Design the screw that moves the carriage of a small positioning table. Distances run along the axis from the bearing housing's front face; minus is toward the drive.

- Pulley: bore 5, from −23 to −9, with two M3 set screws at right angles at −20.
- Self-locking nut M6 × 0.75, from −8 to −2. It clamps a washer, two bearings of 6 mm bore (1 to 6 and 14 to 23) and the spacer between them.
- A retaining ring of 10 mm bore surrounds the screw from 24 to 29.5.
- Plastic nut Tr 8 × 2, working between 30.5 and 76.5, with 0.06 mm axial play wanted.
- End stop: a thrust bearing and a rubber washer, bore 5, from 116 to 122.5, held by an M3 screw.

Thrust is 93 N at 600 rpm and 200 N at stall; torque 0.10 and 0.21 N m. The screw must be held against turning while the locknut is tightened. Open to dust and mild cleaner. We build 300 a year.

420 stainless resists the cleaner, and left unhardened it can be threaded on the lathe. The screw is 145.5 mm long and 8 mm thick, so the thread is cut in light passes against the tailstock and polished. The bearing journals are ground.

A 9 mm collar from 23 to 26 mm is the face against which the locknut clamps both bearings. It clears the ring's bore by 0.5 mm. Behind it a 5.3 mm neck gives the threading tool a runout. The groove is cut 0.06 mm wide of nominal to give the wanted play.

The drive end steps down from 6 to 5 mm, so the locknut passes over the pulley's seat. The last 7 mm carry a 4 mm square. It takes a spanner while the locknut is tightened, and then gives both set screws a flat.

The far end is 4.95 mm across for the stop's parts, with an M3 thread 6 mm deep.

The part in FreeCAD (millimetres):

```python
"""Lead screw."""

import math

import FreeCAD as App
import Part
from FreeCAD import Vector

STROKE, OVERTRAVEL = 30, 0.5  # a stop lies just past each end of the rated stroke
LEAD_IN = 0.4
PITCH = {2: 0.4, 2.5: 0.45, 3: 0.5, 6: 1}
BLOCK_L = 30
BEARING_BORE = 6
BEARING_W = 9
BEARING_Y = 14
CARRIAGE_L = 75
CARRIAGE_Y = BLOCK_L + OVERTRAVEL
STOP_BORE_DEPTH = 20
SCREW_D, LEAD, SCREW_ROOT_D, FLANK = 8, 2, 5.5, 15
BACKLASH = 0.06
SCREW_START = -23
THREAD_END = round(CARRIAGE_Y + STROKE + OVERTRAVEL + CARRIAGE_L - STOP_BORE_DEPTH)
LOCK_START = -9
LOCK_END = -1
LOCK_RELIEF_D = 4.9
LOCK_RELIEF_W = 1.5
COLLAR_D, COLLAR_Y, COLLAR_L = 9, BEARING_Y + BEARING_W, 3
RUNOUT_D, RUNOUT_W = 5.3, 4
THREAD_Y = COLLAR_Y + COLLAR_L + RUNOUT_W
END_THREAD, END_DRILL, CENTRE_D = 6, 7.5, 2
SQUARE_AF = 4  # on the screw's end: it takes a spanner while the locknut is tightened, and then both of the pulley's set screws
STOP_BEARING_H = 4.5
BUFFER_T = 2
STOP_SEAT_D = 4.95
SCREW_END = THREAD_END + STOP_BEARING_H + BUFFER_T
SHAFT_D = 5
FLAT_L = 7


def bore(d, depth):
    """A flat-bottomed hole down from the origin."""
    return Part.makeCylinder(d / 2, depth, Vector(0, 0, -depth))


def tapped(d, thread, drill):
    """A blind metric thread over its deeper core hole."""
    return bore(d, thread).fuse(bore(d - PITCH[d], drill))


def turned(*points):
    """The face of a turned piece's half section, from (radius, z) points."""
    corners = [Vector(r, 0, z) for r, z in points]
    return Part.Face(Part.makePolygon(corners + corners[:1]))


def groove_half_width(r):
    """Half the width of the screw's groove at radius r."""
    return (LEAD / 2 + BACKLASH) / 2 + (r - (SCREW_D - LEAD / 2) / 2) * math.tan(math.radians(FLANK))


def thread_groove(inner, outer, half_width):
    """Section of a thread's groove between two radii, in a plane through its axis."""
    return turned(*[(r, side * half_width(r)) for r, side in ((inner, -1), (outer, -1), (outer, 1), (inner, 1))])


def one_turn(section):
    helix = Part.makeHelix(LEAD, LEAD, SCREW_D / 2)
    return Part.Wire(helix).makePipeShell([section.OuterWire], True, True)


def screw_profile():
    """The screw's turned outline, as (radius, z) from the pulley end."""
    c, seat, journal, r, neck, end = LEAD_IN, SHAFT_D / 2, BEARING_BORE / 2, SCREW_D / 2, RUNOUT_D / 2, STOP_SEAT_D / 2
    return [(seat - c, SCREW_START), (seat, SCREW_START + c), (seat, LOCK_START), (journal - c, LOCK_START), (journal, LOCK_START + c), (journal, LOCK_END),
            (LOCK_RELIEF_D / 2, LOCK_END), (LOCK_RELIEF_D / 2, LOCK_END + LOCK_RELIEF_W), (journal, LOCK_END + LOCK_RELIEF_W), (journal, COLLAR_Y),
            (COLLAR_D / 2, COLLAR_Y), (COLLAR_D / 2, COLLAR_Y + COLLAR_L), (neck, COLLAR_Y + COLLAR_L), (neck, THREAD_Y), (r, THREAD_Y),
            (r, THREAD_END - LEAD / 2), (r - LEAD / 2, THREAD_END), (end, THREAD_END), (end, SCREW_END - c / 2), (end - c / 2, SCREW_END)]


def make_lead_screw():
    profile = turned((0, SCREW_START), *screw_profile(), (0, SCREW_END))
    screw = profile.revolve(Vector(0, 0, 0), Vector(0, 0, 1), 360)

    around = Part.makeCylinder(SHAFT_D, FLAT_L, Vector(0, 0, SCREW_START))
    square = Part.makeBox(SQUARE_AF, SQUARE_AF, FLAT_L, Vector(-SQUARE_AF / 2, -SQUARE_AF / 2, SCREW_START))
    screw = screw.cut(around.cut(square))

    centre = Part.makeCone(CENTRE_D / 2, 0, CENTRE_D / 2 / math.tan(math.radians(30)), Vector(0, 0, SCREW_START))
    screw = screw.cut(centre)
    screw = screw.cut(tapped(3, END_THREAD, END_DRILL).translated(Vector(0, 0, SCREW_END)))

    turn = one_turn(thread_groove(SCREW_ROOT_D / 2, SCREW_D / 2 + 0.2, groove_half_width))
    for z in range(THREAD_Y - LEAD, THREAD_END + LEAD, LEAD):
        screw = screw.cut(turn.translated(Vector(0, 0, z)))
    return screw


result = make_lead_screw()
Part.show(result)
```
